In a small crank drive, a link has to turn freely on a crank pin although the screw that holds it is done up tight. Design the piece between screw and link.

The crank's flat face has an M4 thread. The button-head screw, head 7.6 mm across, is tightened to about 2 kN and secured with thread lock. The link is brass, 3 mm thick, with a reamed 6 mm eye, and wants about 0.3 mm of freedom on either side.

The link pulls or pushes with 30 N at most. The crank makes one turn per game at 100 rpm, many times a day, and gets no regular oiling. The surroundings are dry and indoors.

Quantity: 500 a year.

The screw should clamp metal to metal and the link should run on what's clamped. So this is a plain sleeve, a little longer than the link is thick: 3 + 2 x 0.3 = 3.6 mm.

The outside is 5.95 mm, which leaves 0.05 mm in the eye. The bore is 4.1 mm, close on the M4 screw, so the sleeve sits true to the thread. The screw's head overlaps the eye by 0.8 mm all round and keeps the link on.

The wall left is 14.6 mm² and takes the 2 kN at about 140 MPa. Plastic would creep under that and loosen the screw; steel holds. Against brass it also runs well with little oil, and 30 N on 5.95 x 3 mm is only 1.7 MPa.

I turn it from free-cutting bar, which chips cleanly on such a small part, then tumble and zinc plate it.

The rounding under an M4 button head may reach 4.7 mm across, 0.6 mm more than the bore. On a sharp edge the head could ride instead of sitting flat, and the screw would lose its grip as the edge gives. So both ends of the bore have a chamfer of 0.35 mm x 45°, to 4.8 mm, and the sleeve goes on either way round. The end faces carry the 2 kN on 9.7 mm², about 206 MPa, which steel still takes.

The part in build123d (millimetres):

```python
"""Crank bush."""

from build123d import *

HEAVY = 3.0
LINK_PLAY = 0.3
CRANK_BUSH = 6
BUSH_D = CRANK_BUSH - 0.05
BUSH_BORE = 4.1
BORE_CHAMFER = 0.35  # clears the rounding under the screw's head, up to 4.7 across


def outline(points, radii=None):
    """A closed polygon whose corners are rounded by the radii."""
    with BuildSketch() as s:
        with BuildLine():
            Polyline(*points, close=True)
        make_face()
        for point, r in zip(points, radii or ()):
            if r:
                fillet(s.vertices().sort_by_distance(point)[0], r)
    return s.sketch


def turned(profile, radii=None):
    """Revolves (radius, z) points about z."""
    revolve(Plane.XZ * outline(profile, radii), Axis.Z)


def ring(outer, bore, lo, hi):
    turned([(bore / 2, lo), (outer / 2, lo), (outer / 2, hi), (bore / 2, hi)])


with BuildPart() as p:
    ring(BUSH_D, BUSH_BORE, 0, HEAVY + 2 * LINK_PLAY)
    chamfer(p.edges().filter_by(GeomType.CIRCLE).sort_by(SortBy.RADIUS)[:2], BORE_CHAMFER)  # both ends of the bore

result = p.part
```
